At the front end of a lead screw that turns at 130 rpm, one small part must clamp the inner ring of a ball bearing and also carry an encoder's shaft in line with the screw. All distances run forward from the bearing's front face: the screw's M5 x 0.5 tip ends at 5.9 mm; the encoder's 6 mm shaft begins at 6.6 mm, has a flat, 4.5 mm across, to 13.6 mm, and steps down at 16.1 mm, where a feeler gauge must reach. The inner ring is 8.2 mm across and only it may be touched, a fixed plate with a 10.6 mm hole surrounds the first 1.5 mm, thrust is 40 N in use and up to 237 N at the motor's peak, and 40 a year are needed for dry indoor use.

Two jobs on one axis call for a turned part, with thread and shaft bore cut in one chucking so that they run true to each other. Stainless steel 303 turns well and holds the fine threads in a small wall.

The M5 x 0.5 thread is 6.2 mm deep, so the screw's tip does not bottom before the ring is clamped. The clamping face is 8 mm across, inside the ring's 8.2 mm. A 0.5 mm bevel then opens to the 9 mm body, which keeps clear of the outer ring and passes the fixed plate with 0.8 mm to spare.

The shaft enters by 5 mm, in a bore with 0.03 mm of play at each side. An M2 set screw at 9.1 mm meets its flat; the wall there is 1.5 mm, enough for three full turns of thread.

At 11.6 mm long, the sleeve leaves 4.5 mm of shaft bare before the step, so the feeler gauge can get in.

The model, in build123d:

```python
"""Encoder sleeve."""

from build123d import *

UP = (Align.CENTER, Align.CENTER, Align.MIN)
NECK_D = 8
TIP_D = 5
RUNNING = 0.03
SLEEVE_D, SLEEVE_L, SLEEVE_THREAD, SLEEVE_SCREW = 9, 11.6, 6.2, 9.1
ENCODER_SHAFT = 6  # shaft's diameter


def turned(profile):
    """A solid of revolution about z, from its radii and heights."""
    with BuildPart() as solid:
        with BuildSketch(Plane.XZ):
            Polygon(*profile, align=None)
        revolve(axis=Axis.Z)
    return solid.part


rim, bore = SLEEVE_D / 2, ENCODER_SHAFT / 2 + RUNNING
with BuildPart() as sleeve:
    add(turned([(TIP_D / 2, 0), (NECK_D / 2, 0), (rim, rim - NECK_D / 2), (rim, SLEEVE_L - 0.3), (rim - 0.3, SLEEVE_L), (bore + 0.3, SLEEVE_L), (bore, SLEEVE_L - 0.3), (bore, SLEEVE_THREAD), (TIP_D / 2, SLEEVE_THREAD)]))
    with Locations(Location((0, 0, SLEEVE_SCREW), (0, 90, 0))):  # M2
        Cylinder(1, rim, align=UP, mode=Mode.SUBTRACT)

result = sleeve.part
```
